Two 3 mm aluminium plates form the frame of a cutting head and must stand exactly 30 mm apart. Four bolts tie them together: one M8, tightened to about 10 kN, and three M6, to about 6 kN. Design the piece that goes on each bolt between the plates.

The fitter slides it over a bolt that is already in place, with one plate still off, so it has to go on easily. I would like a single part for all four places, because mixed-up lengths or sizes would twist the head. The head works in wet foliage and every gram on it is lifted and turned. Six hundred a year.

The gap sets the length, 30 mm, and this is the one dimension that matters: all four must match, or the plates twist. So I turn them from bar, with both ends faced, instead of relying on a saw cut.

A bore of 8.5 mm slides over the M8 with 0.25 mm all round. On the M6 bolts it is loose. That does not misplace anything, because the plates' holes place the bolt and the spacer only takes compression. But an M6 head or nut bears only out to about 8.9 mm, and the spacer's end face starts at 9.1 mm, so on their own they would dish the plates into the bore. Each M6 bolt therefore needs a washer of 12 × 1.6 mm under its head and another under its nut. With 36 mm of plates and spacer, 3.2 mm of washers and about 8 mm of lock nut, that takes bolts 50 mm long. That allows one part everywhere.

With 14 mm outside, each end face bears on π/4 × (13.4² − 9.1²) = 76 mm² inside its chamfers. The M8's 10 kN then gives 132 N/mm², about half the yield of 6061-T6. Aluminium saves weight on the head and suits the aluminium plates in the wet. Chamfers of 0.3 mm take off the burr and help the spacer onto the thread.

The model, in FreeCAD:

```python
"""Cheek spacer."""

import FreeCAD as App
import Part
from FreeCAD import Vector

CHEEK_GAP = 30
CHEEK_SPACER_D = 14
CHEEK_SPACER_BORE = 8.5

d = CHEEK_SPACER_D
bore = CHEEK_SPACER_BORE
length = CHEEK_GAP
edge = 0.3

part = Part.makeCylinder(d / 2, length).cut(Part.makeCylinder(bore / 2, length + 2, Vector(0, 0, -1)))

# chamfered ends, outside and in the bore
rims = [e for e in part.Edges if isinstance(e.Curve, Part.Circle)]
part = part.makeChamfer(edge, rims)

result = part
Part.show(result)
```
